- One of six backward-swept blades in a fan wheel 355 across; 120,000 a year.
- Datum: the wheel's axis, with z 0 on the rear disc; x runs along the blade's chord, y towards its convex side.
- Rear disc: 1.9 thick below z 0, with slots 16 × 2.4 centred at x −10, −33, −56, −79, −108 and −143.
- Front disc: 1.21 thick. Its underside is a cone, z 103 at radius 115, falling by 12° outward, and it curves up into the inlet with radius 30. Slots 9.8 × 2.4 at x −113 and −146.
- All slots follow the blade's own curve.
- The rear disc rises to z 6 between radii 84.5 and 71.5; a motor, radius 53, stands in the middle up to z 61.
- At 1,590 rpm the blade must carry its own outward pull.
- Clean, damp air. No loose fasteners.

The blade's own weight is its main load, so it is aluminium: 5052-H32, 1.9 thick, blanked and then pressed to its curve in one stroke. It weighs about 0.109 kg and pulls with 0.109 × 166.5² × 0.111 = 335 N.

As a plain strip, 196 long and spanning 100 between the discs, the sheet would see (335 × 100/8)/(196 × 1.9²/6) = 36 MPa. The rounded nose overhangs without a front disc to hold it, so the first foot tab is worse off: an estimated 125 MPa, 175 at its corner, against a yield of 193, still to be tested. The foot tabs are therefore closest behind the nose, and four ribs, 1.6 to 2 deep, stiffen the sheet.

Six tabs below and two above pass through the slots and are upset into heads. The blade's edges beside them set the distance between the discs.

The model, in FreeCAD:

```python
"""Blade."""

import math
import FreeCAD as App
import Part
from FreeCAD import Vector

WHEEL_R, SHROUD_SHEET, BLADE_SHEET = 177.5, 1.21, 1.9
SHEET = 1.9  # the back plate
INLET_R = 115
FLARE_R, FLARE_Z, SHROUD_SLOPE = 30, 103, 12  # neck and cone meet at FLARE_Z, rounded with FLARE_R
BLADE_H = 110
CAMBER_Z = (-10, 120)
CAMBER = [(50, 58.5, 65.5), (5, 86.5, 99.5), (-45, 99.5, 108), (-110, 92.5, 93.5), (-165, 61.5, 61.5)]  # x, then y at both heights
NOSE_X, NOSE_L = -1, 42
TAIL_X = -155
RIBS = [  # radius, depth, three points (x, z)
    (12, 2, [(-39, 98), (-68, 88), (-98, 79)]),
    (12, 2, [(14, 85), (-50, 64), (-125, 50)]),
    (12, 2, [(28, 43), (-20, 39), (-63, 34)]),
    (7, 1.6, [(-3, 11), (-68, 11), (-135, 11)]),
]
RIB_ROOT = 2
TOP_TABS = (-113, -146)
FOOT_TABS = (-10, -33, -56, -79, -108, -143)  # closest behind the overhanging nose
FOOT_SLOT_L = 16
TOP_SLOT_L, SLOT_W, TAB_PLAY, TAB_LEAD = 9.8, 2.4, 0.3, 0.5
HEAD_LAP, HEAD_H = 0.4, 0.8  # of a staked tab


def plane(at, x_dir, z_dir):
    """The placement at a point with the given normal, its x as near to x_dir as can be."""
    return App.Placement(at, App.Rotation(x_dir, z_dir.cross(x_dir), z_dir, "ZXY"))


def spline(points):
    curve = Part.BSplineCurve()
    curve.interpolate(points)
    return curve.toShape()


def polar(r, angle, z=0):
    return App.Rotation(Vector(0, 0, 1), angle).multVec(Vector(r, 0, z))


def shroud_z(r):
    """Height of the shroud's underside."""
    slope = math.radians(SHROUD_SLOPE)
    if r < INLET_R + FLARE_R * (1 - math.sin(slope)):
        centre = FLARE_Z + FLARE_R * math.tan(math.pi / 4 - slope / 2)
        return centre - math.sqrt(FLARE_R**2 - (INLET_R + FLARE_R - r) ** 2)
    return FLARE_Z - (r - INLET_R) * math.tan(slope)


def on_shroud(r, angle, along):
    """The plane that touches the shroud's top face there."""
    slope = math.radians(SHROUD_SLOPE)
    normal = polar(math.sin(slope), angle, math.cos(slope))
    return plane(polar(r, angle, shroud_z(r) + SHROUD_SHEET / normal.z), along, normal)


low, high = (spline([Vector(row[0], row[k], z) for row in CAMBER]) for k, z in enumerate(CAMBER_Z, 1))
camber_face = Part.makeRuledSurface(low, high).Faces[0]


def on_blade(x, z, out=0):
    """The point that lies `out` beyond the blade's concave face."""
    surface = camber_face.Surface
    hit = Part.Line(Vector(x, 0, z), Vector(x, 1, z)).intersectCS(surface)[0][0]
    at = Vector(hit.X, hit.Y, hit.Z)
    normal = camber_face.normalAt(*surface.parameter(at))
    return at + normal * (math.copysign(1, normal.y) * out)


def tab_plane(x):
    """Where the tab at x comes out of its disc: x along the blade, z away from it."""
    z = shroud_z(math.hypot(x, on_blade(x, BLADE_H).y)) if x in TOP_TABS else -SHEET
    at, along = on_blade(x, z, BLADE_SHEET / 2), on_blade(x + 1, z) - on_blade(x - 1, z)
    if x in TOP_TABS:
        return on_shroud(math.hypot(at.x, at.y), math.degrees(math.atan2(at.y, at.x)), along)
    return plane(Vector(at.x, at.y, z), along, Vector(0, 0, -1))


def rib(radius, depth, points, out):
    path = Part.Arc(*[on_blade(x, z, depth - radius) for x, z in points]).toShape()
    first, last = path.ParameterRange
    inward = path.Curve.Center - path.valueAt((first + last) / 2)
    ends = [plane(path.valueAt(u), inward, path.tangentAt(u) * way) for u, way in ((first, -1), (last, 1))]
    circle = Part.makeCircle(radius + out)
    circle.Placement = ends[0]
    bead = Part.Wire([path]).makePipeShell([Part.Wire([circle])], True, False)
    caps = []
    for end in ends:
        cap = Part.makeSphere(radius + out, Vector(0, 0, 0), Vector(0, 0, 1), 0, 90, 360)
        cap.Placement = end
        caps.append(cap)
    return bead.multiFuse(caps)


def blade_form(out):
    """All that lies behind the blade's concave face (out = 0) or its convex face (out = BLADE_SHEET)."""
    first, last = CAMBER[0][0] - 2, CAMBER[-1][0] + 2
    sections = []
    for z in (CAMBER_Z[0] + 1, CAMBER_Z[1] - 1):
        curve = [on_blade(first + (last - first) * i / 12, z, out) for i in range(13)]
        curve = [Vector(at.x, at.y, z) for at in curve]
        back = Part.makePolygon([curve[-1], Vector(curve[-1].x, 30, z), Vector(curve[0].x, 30, z), curve[0]])
        sections.append(Part.Wire([spline(curve)] + back.Edges))
    form = Part.makeLoft(sections, True, True)
    form = form.multiFuse([rib(*size, out) for size in RIBS])
    roots = [
        edge
        for face in form.Faces
        for wire in face.Wires
        if not wire.isSame(face.OuterWire)
        for edge in wire.Edges
    ]
    return form.makeFillet(RIB_ROOT + BLADE_SHEET - out, roots)


def blade_outline(staked):
    """The blade seen from its concave side. Its tabs fit their slots, and taper where they stand proud of the discs."""
    depth = Vector(0, WHEEL_R, 0)
    nose = Part.Ellipse(
        Vector(NOSE_X, 0, BLADE_H), Vector(NOSE_X + NOSE_L, 0, BLADE_H / 2), Vector(NOSE_X, 0, BLADE_H / 2)
    )
    sides = Part.makePolygon([
        Vector(NOSE_X, 0, 0), Vector(TAIL_X, 0, 0), Vector(TAIL_X, 0, BLADE_H), Vector(NOSE_X, 0, BLADE_H)
    ])
    outline = Part.Face(Part.Wire([Part.ArcOfEllipse(nose, 0, math.pi).toShape()] + sides.Edges)).extrude(depth)

    shoulder = [
        Vector(x, 0, shroud_z(math.hypot(x, on_blade(x, BLADE_H).y + 1.1 * BLADE_SHEET)))
        for x in range(TAIL_X, -40, 10)
    ]
    above = Part.makePolygon([shoulder[-1], Vector(TAIL_X, 0, shoulder[-1].z), shoulder[0]])
    outline = outline.cut(Part.Face(Part.Wire([spline(shoulder)] + above.Edges)).extrude(depth))

    tabs = []
    for x in TOP_TABS + FOOT_TABS:
        tab, length = tab_plane(x), TOP_SLOT_L if x in TOP_TABS else FOOT_SLOT_L
        x_dir = tab.Rotation.multVec(Vector(1, 0, 0))
        half = (length - TAB_PLAY - BLADE_SHEET * abs(x_dir.y / x_dir.x)) / 2
        upset = ((length + 2 * HEAD_LAP) * (SLOT_W + 2 * HEAD_LAP) * HEAD_H + length * SLOT_W * SHEET) / (2 * half * BLADE_SHEET) - SHEET  # fills the slot and makes a head; reckoned with the rear disc's 1.9 throughout, so the top tabs, in a disc of 1.21, stand about 0.3 taller than they need
        proud = HEAD_H / 2 if staked else upset
        edge = [tab.multVec(Vector(u, 0, v)) for u, v in ((-half, 0), (TAB_LEAD - half, proud), (half - TAB_LEAD, proud), (half, 0))]
        corners = [Vector(edge[-1].x, 0, BLADE_H / 2), Vector(edge[0].x, 0, BLADE_H / 2)]
        corners += [Vector(at.x, 0, at.z) for at in edge]
        tabs.append(Part.Face(Part.makePolygon(corners + corners[:1])).extrude(depth))
    return outline.multiFuse(tabs).removeSplitter()


staked = True

blade = blade_outline(staked).common(blade_form(BLADE_SHEET)).cut(blade_form(0))
if staked:
    heads = []
    for length, tabs in ((TOP_SLOT_L, TOP_TABS), (FOOT_SLOT_L, FOOT_TABS)):
        head_l, head_w = length + 2 * HEAD_LAP, SLOT_W + 2 * HEAD_LAP
        head = Part.makeBox(head_l, head_w, HEAD_H, Vector(-head_l / 2, -head_w / 2, 0))
        heads += [head.transformed(tab_plane(x).toMatrix()) for x in tabs]
    filling = Part.makeBox(FOOT_SLOT_L, SLOT_W, SHEET, Vector(-FOOT_SLOT_L / 2, -SLOT_W / 2, -SHEET))
    heads += [filling.transformed(tab_plane(x).toMatrix()) for x in FOOT_TABS]
    blade = blade.multiFuse(heads).removeSplitter()

result = blade
Part.show(result)
```
